Oil at 690 bar rises into this valve housing from below, passes a needle and leaves sideways; 6,000 are made a year. Heights run from the face that seats on the steel block, which has a 3/4-16 UNF thread from −2.6 to −17 mm with a 20.6 mm O-ring mouth, an outlet chamber from −17 to −19.6, and a 14.3 mm bore from −20.9 to −27.7 for a 10.82 × 1.78 mm O-ring with two 1.2 mm backups. The needle's 40° cone seats on a 5 mm edge at −21, and its 5/16-24 UNF thread lies from −13.4 to −3 when shut and rises 4.2 mm. A gland's 12.35 mm sleeve ends at 8.5 over a 1.2 mm backup and, on a 7.94 mm stem, a 7.59 × 2.62 mm O-ring; its 15.8 mm flange rests at 19.3, clamped with 13 kN by an 11/16-24 UNEF cap down to 8.8.

Pressure over the 20.6 mm mouth lifts the housing with 23 kN, so it is tightened to as much as 38 kN. At the 16.5 mm undercut, bored 8.2 mm, that is 236 N/mm². Tempered 42CrMo4 hexagon bar, 22.2 mm across flats, carries it and needs only turning, drilling and tapping.

The stem seal has an open 12.4 mm bore with a lead-in, its floor at 4.1 mm. That leaves 4.4 mm for ring and backup and gives 15% squeeze. The seal lies inside the hexagon and the 20 mm collar, below the thinner threaded neck.

Seal bore, stem thread and seat share one axis and one chucking. The thread is tapped to −17, beyond the shut stem, so the needle can follow a worn seat.

Four 3.2 mm side holes give 32 mm², more than the orifice's 19.6. The nose groove, 11.45 mm in diameter and 4.7 wide, holds the O-ring between its two backups.

The model, in build123d:

```python
"""Housing."""

from math import radians, tan
from build123d import *

CAVITY_D = 19.05
NECK_D = 17.46
SCREW_D = 7.94
DRILL_POINT = 140
NOSE_BORE_D = 14.3
HEX_AF, HEX_H, HEX_CHAMFER = 22.225, 6.8, 30  # 7/8 in bar
HEX_FACE_D, HEX_SEAT_D = 21.6, 25  # the underside bears out to its corners
COLLAR_D, COLLAR_TOP = 20, 8.5
NECK_TOP, NECK_CHAMFER, NECK_RELIEF_D, NECK_RELIEF_W = 19.3, 0.7, 16, 2.2
UNDERCUT_D, UNDERCUT_W, HOUSING_THREAD_L = 16.5, 2.6, 14  # the heavy-duty stud length of SAE J1926-2
NOSE_D, NOSE_L, NOSE_CHAMFER = 14.22, 27.4, 0.6
NOSE_GROOVE_D, NOSE_GROOVE_TOP, NOSE_GROOVE_W = 11.45, -21.2, 4.7
GLAND_D, GLAND_W, GLAND_LEAD_D, GLAND_LEAD_L = 12.4, 4.4, 13.3, 1.2  # open bore for the stem seal
THROAT_D, THROAT_BOTTOM = 8.2, -2.5
TAP_DRILL_D, TAP_BOTTOM = 6.9, -17  # the tap goes four pitches past the full thread of the shut stem
ORIFICE_D, SEAT_Z, SIDE_HOLE_D, SIDE_HOLE_Z = 5, -21, 3.2, -18.6
THREAD_CHAMFER = 1.1
SLEEVE_L = 10.8
POINT_SLOPE = tan(radians(90 - DRILL_POINT / 2))
TAP_DRILL_BOTTOM = SEAT_Z + (TAP_DRILL_D - ORIFICE_D) / 2 * POINT_SLOPE
GLAND_TOP = NECK_TOP - SLEEVE_L
GLAND_FLOOR = GLAND_TOP - GLAND_W
UP = (Align.CENTER, Align.CENTER, Align.MIN)


def turned(outline):
    """A solid of revolution about z, from its outline as (diameter, z)."""
    with BuildPart(mode=Mode.PRIVATE) as solid:
        with BuildSketch(Plane.XZ):
            Polygon(*[(d / 2, z) for d, z in outline], align=None)
        revolve(axis=Axis.Z)
    return solid.part


def hexagon(across_flats, height, foot_d, top_d):
    """A length of hexagon bar on z = 0, its corners chamfered down to a round face at each end."""
    over, slope = 1.2 * across_flats, tan(radians(HEX_CHAMFER)) / 2
    with BuildPart(mode=Mode.PRIVATE) as bar:
        with BuildSketch():
            RegularPolygon(across_flats / 2, 6, major_radius=False)
        extrude(amount=height)
        add(turned([(0, 0), (foot_d, 0), (over, (over - foot_d) * slope), (over, height - (over - top_d) * slope),
                    (top_d, height), (0, height)]), mode=Mode.INTERSECT)
    return bar.part


def make_ring(bore, outside, height):
    """A plain ring on z = 0."""
    with BuildPart(mode=Mode.PRIVATE) as ring:
        Cylinder(outside / 2, height, align=UP)
        Hole(bore / 2)
    return ring.part


c, relief_top = THREAD_CHAMFER, COLLAR_TOP + NECK_RELIEF_W
with BuildPart() as housing:
    add(hexagon(HEX_AF, HEX_H, HEX_SEAT_D, HEX_FACE_D))
    # Collar and neck for the cap
    add(turned([
        (0, HEX_H), (COLLAR_D, HEX_H), (COLLAR_D, COLLAR_TOP), (NECK_RELIEF_D, COLLAR_TOP), (NECK_RELIEF_D, relief_top),
        (NECK_D, relief_top), (NECK_D, NECK_TOP - NECK_CHAMFER), (NECK_D - 2 * NECK_CHAMFER, NECK_TOP), (0, NECK_TOP)]))
    # Undercut for the mouth seal, thread and nose
    add(turned([
        (0, 0), (UNDERCUT_D, 0), (UNDERCUT_D, -UNDERCUT_W), (CAVITY_D, -UNDERCUT_W - (CAVITY_D - UNDERCUT_D) / 2),
        (CAVITY_D, c - HOUSING_THREAD_L), (CAVITY_D - 2 * c, -HOUSING_THREAD_L), (NOSE_D, -HOUSING_THREAD_L),
        (NOSE_D, NOSE_CHAMFER - NOSE_L), (NOSE_D - 2 * NOSE_CHAMFER, -NOSE_L), (0, -NOSE_L)]))
    with Locations((0, 0, NOSE_GROOVE_TOP - NOSE_GROOVE_W)):
        add(make_ring(NOSE_GROOVE_D, NOSE_BORE_D, NOSE_GROOVE_W), mode=Mode.SUBTRACT)
    # Open bore for the stem seal and its gland, with a lead-in
    add(turned([(0, NECK_TOP), (GLAND_LEAD_D, NECK_TOP), (GLAND_D, NECK_TOP - GLAND_LEAD_L),
                (GLAND_D, GLAND_FLOOR), (0, GLAND_FLOOR)]), mode=Mode.SUBTRACT)
    # Throat, stem thread and orifice; the orifice's upper edge is the seat
    add(turned([
        (0, GLAND_FLOOR), (THROAT_D, GLAND_FLOOR), (THROAT_D, THROAT_BOTTOM),
        (SCREW_D, THROAT_BOTTOM - (THROAT_D - SCREW_D) / 2 * POINT_SLOPE), (SCREW_D, TAP_BOTTOM), (TAP_DRILL_D, TAP_BOTTOM),
        (TAP_DRILL_D, TAP_DRILL_BOTTOM), (ORIFICE_D, SEAT_Z), (ORIFICE_D, -NOSE_L), (0, -NOSE_L)]), mode=Mode.SUBTRACT)
    # Four side holes into the ring chamber
    with Locations((0, 0, SIDE_HOLE_Z)):
        for across in ((90, 0, 0), (0, 90, 0)):
            Cylinder(SIDE_HOLE_D / 2, CAVITY_D, rotation=across, mode=Mode.SUBTRACT)

result = housing.part
```
